This shelf sits in the rear corner of the overhead frame and bears one foot of the milking arm's carrier. The frame is welded from mild steel channels and powder coated with the shelf in it. Let u run inward from the side channel's web and v forward from the rear channel's web. A third web cuts the corner from (552, 0) to (0, 474).

On top: the carrier's foot, 40 high, with M8 x 50 bolts at (209, 486) and (245, 521), and no access for nuts below. Also the oil valve block, held by two M6 screws from below at (564, 198) and (686, 153). Underneath, the swing cylinder's two lugs are welded round (536, 228), 60 long in v and 38 wide overall; they pull and push with 5.5 kN. Oil hoses drop from v = 300 forward, between u = 620 and 740. One per station, 1,000 a year.

The cylinder's 5.5 kN goes through this plate into the frame, so I weld it to all three webs. It is 8 mm S235, laser cut flat, the same kind of steel as the channels, so it welds and coats with them.

The outline follows the rear web from u = 566 to 761, the whole slanted web, and the side web from v = 488 to 582. It stops 15 mm short of each frame corner along the webs, clear of the seams there. The inner edge is cut back, with radii of 30 and 60. Near the valve block it ends at about v = 275, so the hoses drop past it.

The carrier's bolts go into M8 threads in the plate: a 50 mm bolt through a 40 mm foot leaves 10, enough for the full 8 mm. The valve block gets two 6.6 clearance holes. The lugs need no holes, only flat plate with about 25 mm to spare at the edge. One lug's outer face, at u = 555, is only 4 mm from the 10 mm head of the valve block's screw at (564, 198), so the weld on that face must start at v = 208, 10 mm in from the lug's rear end, and not turn that corner, or the head won't seat. A 3 mm leg along the whole face would clear the head by only 1 mm, and is too thin for 8 mm plate.

The model, in CadQuery:

```python
"""Rear shelf, drawn where it sits in the station: u = x + 271, v = 3457.5 - y, and its top face is at z = 2069."""

import math
import cadquery as cq

CLEAR = {3: 3.4, 4: 4.5, 5: 5.5, 6: 6.6, 8: 9, 10: 11, 12: 13.5}  # ISO 273, medium
CABINET_SKEW = 6.5  # the cabinets' front against the stall's axis
RING_T = 2.5
CORNER_FAR_REAR, CORNER_REAR = (1310, 3460), (280, 3460)
BEND_Y = 2400
CORNER_BEND = (-BEND_Y * math.tan(math.radians(CABINET_SKEW)), BEND_Y)
CORNER_NOSE = (CORNER_BEND[0], 2985)
SHELF_Z, SHELF_T = 2069, 8  # the shelves that bear the arm's carrier
SHOULDER_XYZ = (-16, 2650, 2000)
CARRIER_NODE = 276
CARRIER_ARM_L = 480


def heading(a, b):
    return math.degrees(math.atan2(b[1] - a[1], b[0] - a[0]))


def point(start, angle, s, left=0):
    """The point s along a heading from start, and left of it."""
    c, n = math.cos(math.radians(angle)), math.sin(math.radians(angle))
    return (start[0] + s * c - left * n, start[1] + s * n + left * c)


RUNS = {"rear": (CORNER_FAR_REAR, CORNER_REAR), "chamfer": (CORNER_REAR, CORNER_NOSE), "nose": (CORNER_NOSE, CORNER_BEND)}
VALVE_SCREWS = [point((354, 3282), 20, u) for u in (-130 / 2, 130 / 2)]
CARRIER_BOLTS = [point((SHOULDER_XYZ[0] + CARRIER_NODE, SHOULDER_XYZ[1]), 135, CARRIER_ARM_L - s) for s in (25, 75)]


def web(run, s):
    """The point s along a channel, on the inner face of its web."""
    a, b = RUNS[run]
    return point(a, heading(a, b), s, RING_T)


chamfer_l = math.dist(*RUNS["chamfer"])
corners = [web("rear", 820), web("rear", 1015), web("chamfer", 15), web("chamfer", chamfer_l - 15), web("nose", 15), web("nose", 110),
           (-60, 2875, 30), (50, 2960, 30), (190, 3170, 60), (490, 3190, 30)]

shelf = (
    cq.Workplane("XY", origin=(0, 0, SHELF_Z))
    .polyline([c[:2] for c in corners])
    .close()
    .extrude(-SHELF_T)
)
for x, y, radius in corners[6:]:
    shelf = shelf.edges(cq.selectors.NearestToPointSelector((x, y, SHELF_Z - SHELF_T / 2))).fillet(radius)

result = (
    shelf
    .pushPoints(CARRIER_BOLTS).hole(8)
    .pushPoints(VALVE_SCREWS).hole(CLEAR[6])
)
```
